Under each rear motor of a spraying drone hangs a spray head, on a hollow stalk split lengthwise. This is the half on the +y side; the other closes against it at y = 0.

Datum: where the motor's axis, z up, crosses the arm's axis, x outward, in mm. All bolts are M4, along y.

- The motor clamp has a lug 12 thick, from x = -15 to 37 and down to z = -51. A pocket from above cores it down to z = -48 and leaves walls of 3.5 at the bolts. Bolts at (-6, -44) and (28, -44).
- The spray head's flange lies at z = -164, centred on x = 62. A tab, 41 × 12 and 18 high, stands on it. Bolts at (49, -152) and (75, -152).
- A valve, 26 in diameter, is centred on (-26, -130). Its 12 mm tab has bolts at (8, -116) and (21, -109).
- Leads come in from the inboard side at z = -80 and run down to the head.
- Head and valve weigh about 0.4 kg and see 2 g in landing. The disc's torque is 0.3 N m.
- Chemicals and hosing; 40,000 a year.

The loads are small: 0.4 kg at 2 g is 8 N. Stiffness and room for the leads matter more. A shell moulded in PA6-GF30 gives both, and glass-filled nylon keeps the bolts' seats firm.

The outline cranks outward from the lug to the spray head, 62 mm beyond the motor's axis, and leaves a hollow on the inboard side for the valve. The half is 21 mm deep with 2.5 mm walls and 5 mm outer edges.

A 9.5 mm boss stands round each of the six bolts and ends 6 mm from the joint. It lands on the lug or tab, so a tightened bolt squeezes that and doesn't bend the shell. The tabs are solid. The lug is cored, but the pocket's floor, 4 mm below the bolts, holds its 3.5 mm aluminium walls apart.

Notches in the joint's edge let the lug, both tabs and the lead pass. The sides of the first three lean 3°, because the mould's halves close on each other there; the lead's notch is half round. With everything open toward the joint, the mould needs no slides.

The model, in CadQuery:

```python
"""Stalk left."""

import math
import cadquery as cq

DRAFT = 1.5                                   # moulded, die-cast and forged faces
SHUT_OFF = 3                                  # windows and open ends, where a tool's halves close on each other
WALL = 2.5                                    # moulded shells
CLEAR = {3: 3.4, 4: 4.5, 5: 5.5, 6: 6.6, 8: 9}
STALK_Y, LUG_Y = 21, 6
STALK_BOLTS = ((-6, -44), (28, -44))
SPRAY_X, SPRAY_Z = 62, -164
SPRAY_BOLTS = ((SPRAY_X - 13, SPRAY_Z + 12), (SPRAY_X + 13, SPRAY_Z + 12))
VALVE_BOLTS = ((8, -116), (21, -109))
Z = cq.Vector(0, 0, 1)


def tan(degrees):
    return math.tan(math.radians(degrees))


def outline(corners, y, inset=0):
    """A closed outline through counterclockwise corners (x, z) or (x, z, radius), moved inward by inset."""
    pts = [cq.Vector(c[0], c[1], 0) for c in corners]
    turns = []
    for k, (b, c) in enumerate(zip(pts, corners)):
        u, v = (b - pts[k - 1]).normalized(), (pts[(k + 1) % len(pts)] - b).normalized()
        m, n = Z.cross(u), Z.cross(v)
        b = b + (m + n) * (inset / (1 + m.dot(n)))
        if len(c) < 3:
            turns.append((b, None, b))
            continue
        r = c[2] - inset * math.copysign(1, u.cross(v).z)
        half = u.getAngle(v) / 2
        reach = r * math.tan(half)
        turns.append((b - u * reach, b + (v - u).normalized() * (r / math.cos(half) - r), b + v * reach))

    start = turns[-1][2]
    line = cq.Workplane("XZ", origin=(0, y, 0)).moveTo(start.x, start.y)
    for a, m, b in turns:
        line = line.lineTo(a.x, a.y)
        if m is not None:
            line = line.threePointArc((m.x, m.y), (b.x, b.y))
    return line.close().val()


def oblong(x0, x1, z0, z1):
    return [(x0, z0), (x1, z0), (x1, z1), (x0, z1)]


def side_pad(corners, y0, y1, draft=DRAFT, inset=0):
    """An extrusion of an outline (x, z) toward +y that narrows by its draft."""
    wires = [outline(corners, y0, inset), outline(corners, y1, inset + (y1 - y0) * tan(draft))]
    return cq.Workplane(obj=cq.Solid.makeLoft(wires, True))


def side_post(x, z, y0, y1, d, draft=DRAFT):
    length = abs(y1 - y0)
    return cq.Workplane(obj=cq.Solid.makeCone(
        d / 2, d / 2 - length * tan(draft), length, cq.Vector(x, y0, z), cq.Vector(0, math.copysign(1, y1 - y0), 0)))


STALK = [(-22, -34.5, 7), (-20, -56, 7), (-8, -64, 8), (-10, -96, 20), (6, -144, 12), (30, SPRAY_Z, 8), (SPRAY_X + 32, SPRAY_Z, 7),
         (SPRAY_X + 29, -143, 10), (42, -86, 30), (38, -62, 8), (44, -54, 7), (44, -34.5, 7)]
STALK_BOSSES = [*STALK_BOLTS, *SPRAY_BOLTS, *VALVE_BOLTS]


def stalk_rooms():
    """The inside, with a boss left standing for each bolt; notches for the clamp, the disc motor, the valve and the lead."""
    room = side_pad(STALK, 0, STALK_Y - WALL, inset=WALL).faces(">Y").edges().fillet(5 - WALL)
    for x, z in STALK_BOSSES:
        room = room.cut(side_post(x, z, STALK_Y - 1, LUG_Y, 9.5))
    notches = [oblong(STALK_BOLTS[0][0] - 9.8, STALK_BOLTS[1][0] + 9.8, -39, -30), oblong(SPRAY_X - 21.7, SPRAY_X + 21.7, SPRAY_Z - 4, SPRAY_Z + 5),
               [(-14, -131.2), (7.2, -131.2), (3.2, -122), (3.2, -106.8), (-14, -106.8)]]
    lead = (
        cq.Workplane("YZ", origin=(-16, 0, -80)).circle(7 / 2).extrude(14)
        .intersect(side_pad(oblong(-15, -3, -85, -75), 0, 5, SHUT_OFF))
    )
    return [room, *(side_pad(notch, 0, LUG_Y + 0.4, SHUT_OFF) for notch in notches), lead]


def stalk_half():
    """A cranked shell; its bolts pass through the lugs of the motor clamp, the valve and the disc motor."""
    stalk = side_pad(STALK, 0, STALK_Y).faces(">Y").edges().fillet(5)
    for room in stalk_rooms():
        stalk = stalk.cut(room)
    for x, z in STALK_BOSSES:
        stalk = stalk.cut(side_post(x, z, 0, STALK_Y + 1, CLEAR[4], -0.5))
    return stalk


result = stalk_half()
```
